- Caps a folding two-bladed rotor: it keeps the blades on their posts and stops their fold beyond 90°.
- Datum: the motor's blade seats, on the rotor's axis; z up.
- Two 3.5 mm metal posts at x = ±7.3 rise to z = 5.4. M2 screws with heads 5 x 1 mm seat on their ends.
- Blade eyes, 7.6 mm across, and washers fill z = 0 to 4 round each post. One washer is a spring that pushes up with 9 N.
- Between the seats runs a metal bridge along x, 7.4 mm wide, its top at z = −3.
- A 3 mm shaft ends at z = 6.8.
- Peak motor torque 0.055 N m, up to 8,000 rpm.
- 12,000 a year.

Plastic that is squeezed by a screw creeps, and the screw then works loose. So the posts pass through 3.7 mm holes and take the screws themselves. Wells 5.4 mm across leave a floor of 1.4 mm, level with the posts' ends, and each head laps over it by 0.65 mm. The spring washers hold the hub up against the heads, which also sets the blades' friction.

The cap is 24 x 11.7 x 3 mm, moulded in glass-filled nylon. From its middle a post 5 mm thick goes down between the two eyes, with 1 mm to each, and the blades' roots stop against it. Its lower end forks over the bridge with a 7.7 mm slot, reaches 1.3 mm down its sides and stays 0.2 mm off its top. The metal posts, with 0.1 mm of play in their holes, turn the hub, so the screws carry no torque. A 3.4 mm hole takes the shaft.

The part in CadQuery (millimetres):

```python
"""Hub. Its origin is the plate's underside. The bell's two pivot posts pass through it and take the screws' clamping force; the spring washers hold it up against the heads. Its own post straddles the bell's bridge."""

import math
import cadquery as cq

BRIDGE_W = 7.4
BRIDGE_TOP = 15
PIVOT_SEAT = 18
SHAFT_D = 3
PIVOT_R = 7.3
EYE_H = 3
EYE_BORE = 3.7
WASHER_T = 0.5
EYE_GAP = EYE_H + 2 * WASHER_T
HUB_W, HUB_L, HUB_T, HUB_POST, HUB_KEY, HUB_FLOAT = 11.6, 24, 3, 5, 1.5, 0.2
HUB_WELL_D, HUB_WELL_Z = 5.4, 1.4
DRAFT = 1


def outline(z):
    """The plate's rounded section at height z."""
    x, y = HUB_L / 2 - z * 0.02, HUB_W / 2 - z * 0.02
    corners = [(x, 1.5 - y), (x, y - 1.5), (0, y + 0.2), (-x, y - 1.5), (-x, 1.5 - y), (0, -y - 0.2)]
    return (
        cq.Sketch()
        .polygon(corners + corners[:1])
        .vertices("<X or >X")
        .fillet(3.8)
        .reset()
        .vertices("<Y or >Y")
        .fillet(14)
        .reset()
        .moved(cq.Location(cq.Vector(0, 0, z)))
    )


def peg(d, z0, z1, draft=DRAFT):
    """A round boss or core pin: d across at z0, tapering toward z1."""
    tip = d / 2 - abs(z1 - z0) * math.tan(math.radians(draft))
    cone = cq.Solid.makeCone(d / 2, tip, abs(z1 - z0), cq.Vector(0, 0, z0), cq.Vector(0, 0, z1 - z0))
    return cq.Workplane(obj=cone)


def block(width, length, z0, z1, draft=DRAFT):
    """A centred rib or pocket, width by length at z0, tapering toward z1."""
    e = abs(z1 - z0) * math.tan(math.radians(draft))
    return (
        cq.Workplane("XY", origin=(0, 0, z0))
        .rect(width, length)
        .workplane(offset=z1 - z0)
        .rect(width - 2 * e, length - 2 * e)
        .loft(ruled=True)
    )


foot = BRIDGE_TOP + HUB_FLOAT - PIVOT_SEAT - EYE_GAP
hub = (
    cq.Workplane("XY")
    .placeSketch(outline(0), outline(HUB_T))
    .loft(ruled=True)
    .faces(">Z")
    .edges()
    .fillet(0.7)
    .union(block(HUB_POST, HUB_W - 0.4, 0, foot - HUB_KEY))
    .cut(block(HUB_POST + 2, BRIDGE_W + 0.3, foot - HUB_KEY, foot))
    .cut(peg(SHAFT_D + 0.4, foot, HUB_T, 0.5))
)
for x in (-PIVOT_R, PIVOT_R):
    hub = hub.cut(cq.Workplane("XY").center(x, 0).circle(EYE_BORE / 2).extrude(HUB_T))
    hub = hub.cut(peg(HUB_WELL_D, HUB_T, HUB_WELL_Z).translate((x, 0, 0)))

result = hub
```
